Between a lifter's aluminium mounting flange and its drive sits a flange that closes the vacuum. Take its sealing face as zero. There it enters a recess 52 mm across and 3 mm deep, and presses on an O-ring whose groove spans 25.5 to 32.3 mm. Three M5 × 22 screws with 1.2 mm washers, on a 42 mm circle, need at least 6 mm of thread in the aluminium. A stainless bellows ring is welded in at zero: its lip is 19.96 mm across and 1.5 mm thick, its body 16.5 mm across, and the ring is 4.5 mm long. A stainless neck tube, 18.96 mm outside and 16.6 mm inside, is welded in at the back. A leaning hand puts 36 N m on the joint. The O-ring may stick after long service, and the welder needs an angle mark on the rim. Quantity: 150 a year.

Both welded neighbours are stainless, so the flange is 304, turned, and passivated before the bellows is welded on.

It is 14 mm thick. With the washer, the 22 mm screws then reach 6.8 mm into the aluminium. The rim is 51.94 mm, which leaves 0.06 mm of play in the recess and centres the drive.

The bore is stepped from both sides. A 20 mm counterbore, 1.5 mm deep, takes the bellows ring's lip flush with the sealing face. The middle is 16.6 mm, the same as the neck's bore. At the back a 19 mm socket, 5 mm deep, holds the neck straight for welding. The sealing face stays plain between the counterbore and the screw holes, where the O-ring presses.

Three M3 jack threads stand between the M5 holes and push the flanges apart if the ring sticks. They are relieved for the first 7 mm, so each has 7 mm of thread. A notch 3.2 mm wide in the rim marks the angle.

The model, in CadQuery:

```python
"""Small flange."""

import cadquery as cq

CLEARANCE = {2: 2.4, 2.5: 2.9, 3: 3.4, 4: 4.5, 5: 5.5, 6: 6.6}
EDGE = 0.3
LEAD_IN = 0.5
BOLT_R = 21
BOLT = 5
BOLT_START, JACK_START = 90, 30
RING_LIP_D = 20
RING_LIP_T = 1.5
SMALL_D, SMALL_T = 52, 14
SMALL_PLAY = 0.06  # H7/f7 in the main flange's bored recess
NOTCH_W, NOTCH_DEPTH = 3.2, 2.5
JACK = 3
JACK_RELIEF = 7
NECK_D = 19
NECK_BORE, NECK_SOCKET = 16.6, 5

INNER_EDGE = cq.selectors.RadiusNthSelector(0)

# turned body: neck socket and bore from the top, ring lip recess from below
flange = (
    cq.Workplane("XY")
    .circle((SMALL_D - SMALL_PLAY) / 2)
    .extrude(SMALL_T)
    .faces("|Z")
    .chamfer(LEAD_IN)
    .faces(">Z")
    .workplane()
    .cboreHole(NECK_BORE, NECK_D, NECK_SOCKET)
    .faces("<Z")
    .workplane()
    .hole(RING_LIP_D, RING_LIP_T)
)
flange = flange.faces("<Z").edges(INNER_EDGE).chamfer(EDGE)
flange = flange.faces("|Z").faces(">Z[1]").edges(INNER_EDGE).chamfer(EDGE)
flange = flange.faces(">Z").edges(INNER_EDGE).chamfer(EDGE)

# bolt and jack holes
flange = (
    flange.faces(">Z")
    .workplane(origin=(0, 0, SMALL_T))
    .polarArray(BOLT_R, BOLT_START, 360, 3)
    .hole(CLEARANCE[BOLT])
    .faces(">Z")
    .workplane(origin=(0, 0, SMALL_T))
    .polarArray(BOLT_R, JACK_START, 360, 3)
    .cboreHole(JACK, CLEARANCE[JACK], JACK_RELIEF)
)

# index notch
notch = (
    cq.Workplane("XY")
    .box(2 * NOTCH_DEPTH, NOTCH_W, SMALL_T, centered=(True, True, False))
    .translate((-SMALL_D / 2, 0, 0))
)

result = flange.cut(notch)
```
